A camera mast is carried by a box on the back of a robot's base joint. This part is the box's face toward the joint. Heights are from the joint's lower edge, x from the middle. The joint offers a flat pad 84 mm wide, from height 8 to 114, with M8 threads at x ±28, heights 24 and 70, and a cable gland at height 98 that is 17.3 mm across its corners. The box's two 5 mm steel side plates, 100 mm apart outside and up to 116 high here, are joined to the part's back for good. A hose bracket 44 mm wide is screwed on above with M5 at x ±11, heights 128 and 150. Box, mast and camera weigh 10 kg, about 150 mm out from the pad. Quantity: 200 a year.

All neighbours meet this part on two flat faces, so it is a plain 5 mm sheet of S235, cut by laser. Steel suits the fillet welds to the side plates.

It is 112 mm wide, which leaves a 6 mm ledge outside each side plate for the weld. The same 6 mm remains above them, up to height 122. From there the sheet tapers to its top edge at 160, where it is 44 mm wide like the hose bracket. The bracket's four M5 threads are cut straight into the sheet, so the bracket comes off without loosening the mast.

Four 9 mm holes take the M8 screws. The 10 kg makes 15 N m, or about 160 N on each upper screw over their 46 mm pitch. A 24 mm hole leaves 3 mm round the gland.

The part in CadQuery (millimetres):

```python
"""Stand root. Bolted to the base shell."""

import cadquery as cq

CLEAR = {3: 3.4, 4: 4.5, 5: 5.5, 6: 6.6, 8: 9, 10: 11, 12: 13.5}
PAD_Y = 112
PAD_GLAND_Z = 98
PAD_SCREWS = [(x, z) for x in (-28, 28) for z in (24, 70)]
STAND_W = 100
STAND_T = 5
STAND_Z0 = 4
STAND_ARM = 116
TONGUE_W, TONGUE_Z, TONGUE_SCREWS = 44, (118, 160), [(x, z) for x in (-11, 11) for z in (128, 150)]  # the hose bracket: its width, the heights between which it lies on this sheet, its screws

t, half, neck = STAND_T, STAND_W / 2 + 6, TONGUE_W / 2
root = (
    cq.Workplane("XZ", origin=(0, -PAD_Y, 0))
    .polyline([(-half, STAND_Z0), (half, STAND_Z0), (half, STAND_ARM + 6), (neck, TONGUE_Z[1]), (-neck, TONGUE_Z[1]), (-half, STAND_ARM + 6)])
    .close()
    .pushPoints(PAD_SCREWS)
    .circle(CLEAR[8] / 2)
    .pushPoints([(0, PAD_GLAND_Z)])
    .circle(24 / 2)
    .pushPoints(TONGUE_SCREWS)
    .circle(5 / 2)
    .extrude(t)
)

result = root
```
